Part of a benchtop robot's roof lifts with its folding front door, turning 90° upward about two hinges 217 mm either side of centre. Measured forward from the hinge axis, which runs 5 mm above the top of the 8 mm thick fixed roof, the roof's edge lies 0.5 mm behind, each hinge has two M3 screws 16 mm ahead and 16 mm apart, with 6 mm bosses 5.5 mm long rising round them from a flat backing plate below that also reaches under the roof, and the outer face of a 6 mm thick, 495 mm long acrylic front strip hangs from this piece at 136 mm. The roof's opening is 501 mm wide, each hinge is 30 mm long and brakes closing with 2 N m, the door is lifted by one hand, rooms run from 15 to 35 °C, cleaning is with mild detergent, and the yearly need is 200.

The hinges lie flat on top of the joint and their backing plates flat beneath it, so this piece must be as thick as the roof beside it: 8 mm. I laser-cut it from clear acrylic, which can be glued to an acrylic front strip and weighs only 0.64 kg (495 × 135.5 × 8 mm) for the hand that lifts it.

It is 495 mm wide, which leaves 3 mm on each side of the opening, and it grows only 0.7 mm over 20 °C. The rear edge stops 0.5 mm ahead of the hinge axis, so the gap to the roof is 1 mm. The front edge is flush with the strip's outer face, and the strip's full 6 mm edge has a surface to join.

Four 6.5 mm holes pass the 6 mm bosses with some play for lining up the hinges. If only the 30 mm under one hinge carried its 2 N m, 17 mm would remain beside the holes: 2,000 / (17 × 8² / 6) = 11 MPa, against about 70 MPa for acrylic.

CAD program (CadQuery, mm):

```python
"""Door flap. The origin is midway between the hinges, 13 mm below their axis and level with the underside; the front is toward -Y."""

import cadquery as cq

SIDES = (-1, 1)
ROOF_T = 8
DOOR_W = 495
DOOR_T = 6
DOOR_Y = -230
FLAP_Y = -100
DOOR_GAP = 0.5
HINGE_X = 217
HINGE_HOLE = (16, 8)

y_min = DOOR_Y - DOOR_T - FLAP_Y
hinge_holes = [(s * HINGE_X + t * HINGE_HOLE[1], -HINGE_HOLE[0]) for s in SIDES for t in SIDES]

result = (
    cq.Workplane("XY", origin=(0, y_min, 0))
    .box(DOOR_W, -DOOR_GAP - y_min, ROOF_T, centered=(True, False, False))
    .faces(">Z")
    .workplane(origin=(0, 0, ROOF_T))
    .pushPoints(hinge_holes)
    .hole(6.5)
)
```
